Operators clear jams in a drone's cup magazine through an opening in its right-hand side. This part shuts that opening. Sixty a year.

Datum: the metering wheel's axis, y to the rear, z up, in mm.
- Opening: corners at (−52, 46), (58, 24), (58, 138) and (−52, 138), rounded to 10, in an aluminium side sheet 0.8 thick.
- Three M3 threads behind the sheet take thumb screws with 12 mm heads, at (15, 150), (−62, 37.1) and (64.2, 11.5).
- Below it a bearing plate is screwed on at (±42, 0), 9 wide there. Keep off it.
- Inside, paper cups slide down with their ends against the side. They may not catch on the hatch or its edge.
- Dust, sun and daily handling; no tools.

Cup ends run across this piece, so it has to be slippery and level with the sheet around it. Acetal is slippery right through and needs no coating that fingers could scratch off. It has to be the black, UV-stabilised grade, as plain acetal turns chalky and brittle in the sun.

It is cut by laser from 2 mm sheet and then rebated round the edge. The middle stands 0.8 mm proud on the inside, the same as the side sheet's thickness, and fills the opening flush with 0.4 mm of play all round. That step also centres the hatch before any screw is in.

The play and the screw holes leave the hatch room to grow in the sun. When both are 50 K warmer, acetal outgrows aluminium by (110 − 23) × 10⁻⁶ × 50 = 0.44%: 0.49 mm over the opening's 112 mm, and 0.64 mm over the 147 mm between the furthest screws. With 0.2 mm of play all round and the usual 3.4 mm holes there would be only 0.4 mm for either; the hatch would jam or bow, and cups could catch on it. The 0.4 mm all round gives 0.8 mm in all, and the three 4.5 mm holes give 1.5 mm between any two screws.

The rim, 1.2 mm thick, laps 5 mm over the sheet, so the hatch can't be pushed in.

The screw points lie outside the opening. An ear 14 mm wide reaches to each, enough for a 12 mm head. The lower rear ear ends 7 mm past the thread and stays more than 10 mm clear of the bearing plate's end.

The part in FreeCAD (millimetres):

```python
"""Right hatch. Its rim lies on the side sheet, and its middle fills the opening flush.

Drawn flat: x is the brief's y (to the rear), y is its z (up), and z points outboard from the sheet's outer face.
"""

import math
import FreeCAD as App
import Part
from FreeCAD import Vector

SCREW_HOLE = 4.5  # for M3, with room for the acetal to grow in the sun
FRONT, REAR = -1, 1
OUTER_T = 0.8
WALL_T = 1.5
ROOM_Y = 156.5
KNEE_Z = 64
RAMP_ANGLE = {FRONT: 12, REAR: 26}  # degrees; two of the screws lie just under the cups' ramps inside the magazine
HATCH = [(-52, 46), (58, 24), (58, 138), (-52, 138)]  # a hand's way to the wheel through the outer side, to clear or empty the magazine
HATCH_T, HATCH_LAP, HATCH_EAR, HATCH_PLAY = 2, 5, 14, 0.4  # the play, too, is room to grow
SHELF_SPAN = {FRONT: (96, 119), REAR: (104, 130)}
SHELF_DROP = WALL_T + 0.2
SHELF_BOSS = 10
SWEEPER_Y = 15
SWEEPER_Z = 150
SIDES = (-1, 1)


def polar(radius, degrees):
    return radius * math.cos(math.radians(degrees)), radius * math.sin(math.radians(degrees))


def on_ramp(side, down, above=0.0):
    """(y, z) of a point so far down the front or rear ramp and so far above its surface."""
    c, s = polar(1, RAMP_ANGLE[side])
    return side * (ROOM_Y - down * c - above * s), KNEE_Z - down * s + above * c


SHELF_SPACERS = {s: on_ramp(s, SHELF_SPAN[s][0] + 2, -SHELF_DROP - SHELF_BOSS / 2) for s in SIDES}
SWEEPER_AT = (SWEEPER_Y, SWEEPER_Z)
HATCH_SPACERS = [SWEEPER_AT, *SHELF_SPACERS.values()]


def hatch_opening(wider=0.0):
    corner_r = 10
    r = corner_r + wider
    points = [Vector(x, y, 0) for x, y in HATCH]
    normals = []  # outward, of the side that leaves each corner
    for i, p in enumerate(points):
        along = points[(i + 1) % len(points)] - p
        normals.append(Vector(along.y, -along.x, 0).normalize())
    arcs = []
    for i, p in enumerate(points):
        before, after = normals[i - 1], normals[i]
        centre = p - (before + after) * (corner_r / (1 + before.dot(after)))
        outward = (before + after).normalize()
        arcs.append((centre + before * r, centre + outward * r, centre + after * r))
    edges = []
    for i, arc in enumerate(arcs):
        edges.append(Part.Arc(*arc).toShape())
        edges.append(Part.makeLine(arc[2], arcs[(i + 1) % len(arcs)][0]))
    return Part.Face(Part.Wire(edges))


def hatch_ear(spacer, middle):
    """A strip from the middle to a round end about the spacer."""
    r = HATCH_EAR / 2
    end = Vector(*spacer, 0)
    along = (middle - end).normalize()
    across = Vector(-along.y, along.x, 0) * r
    return Part.Face(Part.Wire([
        Part.Arc(end + across, end - along * r, end - across).toShape(),
        Part.makeLine(end - across, middle - across),
        Part.makeLine(middle - across, middle + across),
        Part.makeLine(middle + across, end + across),
    ]))


def hatch_rim(thickness):
    middle = hatch_opening().CenterOfMass
    up = Vector(0, 0, thickness)
    ears = [hatch_ear(spacer, middle).extrude(up) for spacer in HATCH_SPACERS]
    rim = hatch_opening(HATCH_LAP).extrude(up).multiFuse(ears).removeSplitter()
    for spacer in HATCH_SPACERS:
        rim = rim.cut(Part.makeCylinder(SCREW_HOLE / 2, thickness + 2, Vector(*spacer, -1)))
    return rim


rim = hatch_rim(HATCH_T - OUTER_T)
panel = hatch_opening(-HATCH_PLAY).extrude(Vector(0, 0, -OUTER_T))

result = rim.fuse(panel).removeSplitter()
Part.show(result)
```
